Eight arm roots of an octocopter lie on a flat hub plate and must be held down from above by one piece, 60 a year. Heights count from the plate: the roots are 14 mm high and 23 mm wide, every 45°, and beyond 62 mm radius the arms rise higher; each root has two M3 bolts at 55 mm radius, 7.5 mm either side of its line, in sleeves 4.5 mm across and 21.5 mm long that stand on the plate. Two battery sockets 10.4 mm high lie at 67.5° and 112.5°, with a grip recess 4 × 11 × 0.6 mm on top at 62.5 mm radius, and four rubber dampers with 6 mm necks, 8 mm ends and 1.5 mm grooves button in at x ±50, y ±21. Plugs reaching out to 43 mm radius must be accessible from above, and landings bend each corner arm upward with 5 N m.

Access to the plugs calls for an open middle, so this is an octagonal ring with a 44 mm apothem inside and 61.8 mm outside. That leaves 0.2 mm to the higher part of the arms, whose ends can lean on the rim when they bend upward. The closed ring then sets opposite arms against each other.

The sleeves settle the thickness. At 7.6 mm the plastic stack is 21.6 mm, so a bolt squeezes it by 0.1 mm and then bears on its sleeve. The height must therefore come out right, and I choose a first layer that makes it end on a whole one.

Two blocks reach down 3.6 mm onto the battery sockets, with keys in their grip recesses to take the pull of the plugs. The dampers get 9.5 mm pockets from below that leave a 1.5 mm web. Printed in PETG top down, blocks and pockets all face up and need no support.

The model, in CadQuery:

```python
"""Clamp ring. The upper hub plate, which takes the arms' thrust as a ring; the plugs are reached through it. z = 0 is its underside, 14 mm above the plate on which the arm roots lie"""

import math
import cadquery as cq

ARM_ANGLES = range(0, 360, 45)
GAP_ANGLES = [angle + 22.5 for angle in ARM_ANGLES]
LEAD_IN, HOLE_LEAD_IN = 0.5, 0.3
SLEEVE_L = 21.5
SLEEVE_HOLE = 4.7
SLEEVE_NIP = 0.1  # an arm bolt squeezes the plastic by this much, and then bears on its sleeve
ROOT_OUT = 62
ROOT_H = 14
BOLT_R, BOLT_SIDE = 55, 7.5
FEED_ANGLES = (GAP_ANGLES[1], GAP_ANGLES[2])  # the two battery sockets
RING_T, RING_OPENING, RING_GAP = SLEEVE_L + SLEEVE_NIP - ROOT_H, 44, 0.2
DAMPER_PITCH = (100, 42)
DAMPER_NECK = 6
DAMPER_WEB = 1.5
DAMPER_ROOM = 9.5
XT90_H = 10.4
XT90_RECESS, XT90_RECESS_AT = (4, 11, 0.6), 17.5  # the grip recess in each flat face, so far behind the mouth
PACK_SOCKET_R, KEY_PLAY = 80, 0.2


def polar(radius, angle, side=0):
    """The point at radius along angle, and side to the left of that line."""
    turn = math.radians(angle)
    return radius * math.cos(turn) - side * math.sin(turn), radius * math.sin(turn) + side * math.cos(turn)


ARM_BOLTS = [polar(BOLT_R, angle, side) for angle in ARM_ANGLES for side in (BOLT_SIDE, -BOLT_SIDE)]
SOCKET_KEY_R = PACK_SOCKET_R - XT90_RECESS_AT


def socket_block():
    """A block with a key that lies in the grip recess of a pack socket, on the x axis."""
    key_w = XT90_RECESS[1] - 2 * KEY_PLAY
    key = (
        cq.Workplane("XY", origin=(SOCKET_KEY_R, 0, XT90_H - ROOT_H))
        .rect(XT90_RECESS[0] - 2 * KEY_PLAY, key_w)
        .extrude(-XT90_RECESS[2])
    )
    return (
        cq.Workplane("XY")
        .center(SOCKET_KEY_R - XT90_RECESS[0] / 2 - KEY_PLAY, 0)
        .rect(2 * XT90_RECESS[0], key_w)
        .extrude(XT90_H - ROOT_H)
        .union(key)
    )


part = (
    cq.Workplane("XY")
    .polygon(8, 2 * (ROOT_OUT - RING_GAP), circumscribed=True)
    .polygon(8, 2 * RING_OPENING, circumscribed=True)
    .extrude(RING_T)
    .edges("|Z")
    .fillet(5)
    .faces("|Z")
    .edges()
    .chamfer(LEAD_IN)
)

# a block holds each pack socket down on the hub, and a key takes the plug's push and pull
for angle in FEED_ANGLES:
    part = part.union(socket_block().rotate((0, 0, 0), (0, 0, 1), angle))

part = (
    part.copyWorkplane(cq.Workplane("XY", origin=(0, 0, RING_T)))
    .pushPoints(ARM_BOLTS)
    .cskHole(SLEEVE_HOLE, SLEEVE_HOLE + 2 * HOLE_LEAD_IN, 90)
)

# each damper is buttoned through a web
underside = cq.Plane(origin=(0, 0, 0), xDir=(1, 0, 0), normal=(0, 0, -1))
part = (
    part.copyWorkplane(cq.Workplane(underside))
    .rarray(*DAMPER_PITCH, 2, 2)
    .cboreHole(DAMPER_NECK, DAMPER_ROOM, RING_T - DAMPER_WEB, depth=RING_T)
)

result = part
```
